A vacuum interrupter hangs by this part, which also brings 400 A, and 4 kA in a fault, to the fixed contact. Datum is the outer face of the cap's floor, with heights outward. The floor is 1 mm thick, flat to 34.5 mm across, has a 22.2 mm hole and is brazed to the part. The cap's rim stands at +11 mm. The terminal is tapped M18 x 1.5 and has a boss 30 mm across and 8 mm long, which must seat on this part without touching the cap. The stud may reach +30 mm. The contact's back lies at -33 mm and has a centring socket 10 mm across and 1.5 mm deep, also brazed. Closed contacts press with about 294 N, and up to 20 Nm of torque comes through the cap. Heat leaves mainly through the terminal. We need 20,000 a year.

Current and heat share one path, so the stem is oxygen-free copper. The 18 mm shank carries 1.6 A/mm2, and the 15.7 mm thread relief 2.1 A/mm2 at most.

The terminal clamps on a shoulder 30 mm across and 4 mm thick. With its 8 mm boss seated there, the terminal's face lies at 12 mm and clears the rim by 1 mm. The cap is brazed under the shoulder's other face, so that joint takes torque but no thread preload. A 22 mm boss, 3 mm long with a rounded end, centres the stem in the cap.

The stud has 16.5 mm of thread. At the other end a spigot, 9.9 mm across and 1.4 mm long, leaves a braze gap of 0.05 mm a side in the contact.

Shoulder and boss are cold-headed on wire, which saves turning a 30 mm bar down to 18 mm. Both ends are then turned.

The model, in CadQuery:

```python
"""Fixed stem. The terminal clamps on one face of its shoulder; the cap is brazed under the other and sees no preload.

z = 0 is the stud's tip and z runs inward, toward the contact; the brief's datum lies at z = 23.
"""

import cadquery as cq

STROKE = 6  # open contact gap, set by the switch's own stop
BRAZE_PLAY = 0.1
ENVELOPE_L = 128
LEDGE_Z = 76
CAP_H = 4.5
FIXED_RECESS = 11
END_T = 0.5
SUPPORT_H = 5
STUD_D = 18
STUD_CHAMFER = 1
FIXED_OUT, MOVING_OUT = 12, 46  # studs beyond the caps' rims
RELIEF_D, RELIEF_L = 15.7, 2.5
SHANK_D = 18
SHOULDER_D, SHOULDER_L = 30, 4  # the fixed terminal's clamping face, outside the cap
BOSS_D, BOSS_L, BOSS_R = 22, 3, 1.5  # centres the fixed stem in its cap
CONTACT_T = 5
SOCKET_D, SOCKET_DEPTH = 10, 1.5
SPIGOT_D, SPIGOT_L = SOCKET_D - BRAZE_PLAY, SOCKET_DEPTH - BRAZE_PLAY
ENVELOPE_Z = MOVING_OUT + CAP_H + END_T
ENVELOPE_TOP = ENVELOPE_Z + ENVELOPE_L
FIXED_RIM_Z = ENVELOPE_TOP + END_T + CAP_H
HEIGHT = FIXED_RIM_Z + FIXED_OUT
SUPPORT_Z = ENVELOPE_Z + LEDGE_Z
SHIELD_Z = SUPPORT_Z + SUPPORT_H
CONTACT_Z = SHIELD_Z + STROKE / 2
FIXED_SEAT = FIXED_OUT + FIXED_RECESS
FIXED_THREAD_L = FIXED_SEAT - SHOULDER_L - RELIEF_L
FIXED_L = HEIGHT - CONTACT_Z - CONTACT_T

# From the tip: stud, thread relief, shoulder, boss, shank and the contact's spigot.
result = (
    cq.Workplane("XY")
    .circle(STUD_D / 2)
    .extrude(FIXED_THREAD_L)
    .edges("<Z")
    .chamfer(STUD_CHAMFER)
    .faces(">Z")
    .workplane()
    .circle(RELIEF_D / 2)
    .extrude(RELIEF_L)
    .faces(">Z")
    .workplane()
    .circle(SHOULDER_D / 2)
    .extrude(SHOULDER_L)
    .faces(">Z")
    .workplane()
    .circle(BOSS_D / 2)
    .extrude(BOSS_L)
    .edges(">Z")
    .fillet(BOSS_R)
    .faces(">Z")
    .workplane()
    .circle(SHANK_D / 2)
    .extrude(FIXED_L - FIXED_SEAT - BOSS_L)
    .faces(">Z")
    .workplane()
    .circle(SPIGOT_D / 2)
    .extrude(SPIGOT_L)
)
```
